At each joint of a wafer robot's arms, vacuum of up to 80 kPa passes from a fixed metal post to a flat stainless face that turns above it at up to 480 degrees a second, and this part seals the gap. The post has a 5 mm bore, reamed 10 mm deep, with a 4.6 mm coil spring in it that pushes up with 6.7 N at 5 mm below the post's top, or 5.1 N at full extension, 1 mm higher; the face is 3 mm above the post's top, may shift 1 mm either way, and at some joints carries a central stub 2.8 mm across and 1.8 mm long with the air passage in it. Room round the gap is 7.6 mm in diameter, the air is clean, static must drain through the joint, and 600 are needed a year.

Rubbing dry against steel in clean air calls for PTFE, in a carbon-filled grade that also conducts static away. The part is a small plunger: a 4.94 mm stem slides in the bore, and a head 7 mm across and 2 mm thick runs on the turning face. That leaves 1 mm under the head for the face to come down.

A groove near the stem's foot takes a 3.2 x 1 O-ring. Its root leaves 0.88 mm for the 1 mm cord, a light 12% squeeze, so that the plunger still follows. At full extension, 5.1 N of spring meets at most 1.6 N of suction and an estimated 1.4 N of ring drag, still to be tested; about 2 N then presses the face.

The 1.8 mm passage opens into a 3.2 mm socket, which clears the stub by 0.2 mm. Everything is round, so it is turned from rod: stem and groove first, then the sealing face with the stem held in a collet.

The model, in CadQuery:

```python
"""Seal face. The plunger: its head runs on the turning face, its stem slides in the post. Heights count from the stem's foot, 5 mm below the post's top."""

import cadquery as cq

SEAL_BORE_R = 2.5
SEAL_R = 3.5
SEAL_T = 2
SEAL_STEM = 6
SEAL_WAY_R = 0.9
SEAL_RING, SEAL_GROOVE = (3.2, 1), (0.8, 2.2)      # O-ring; its groove, from the stem's end
SEAL_ROOT_R = SEAL_BORE_R - 0.88 * SEAL_RING[1]    # a sliding gland of 12% squeeze: with PFPE vacuum grease the ring drags 1.4 N, and suction pulls back 1.6 N at most
STUB_R, STUB_H, STUB_ROOM = 1.4, 1.8, 0.2          # the stub on the turning face, and its room in the socket, all round and at its end
DRILL_POINT = 0.182

STUB_SOCKET = (STUB_R + STUB_ROOM, SEAL_STEM + SEAL_T - STUB_H - STUB_ROOM)      # radius and floor, in the plunger

stem, root, top, (low, high), (socket, floor) = SEAL_BORE_R - 0.03, SEAL_ROOT_R, SEAL_STEM + SEAL_T, SEAL_GROOVE, STUB_SOCKET
chamfer = 0.2

result = (
    cq.Workplane("XZ")
    .polyline([
        (SEAL_WAY_R, 0), (stem - chamfer, 0), (stem, chamfer),
        (stem, low), (root, low), (root, high), (stem, high),
        (stem, SEAL_STEM), (SEAL_R, SEAL_STEM), (SEAL_R, top - chamfer), (SEAL_R - chamfer, top),
        (socket, top), (socket, floor), (SEAL_WAY_R, floor - 2 * (socket - SEAL_WAY_R) * DRILL_POINT),
    ])
    .close()
    .revolve(360, (0, 0, 0), (0, 1, 0))
)
```
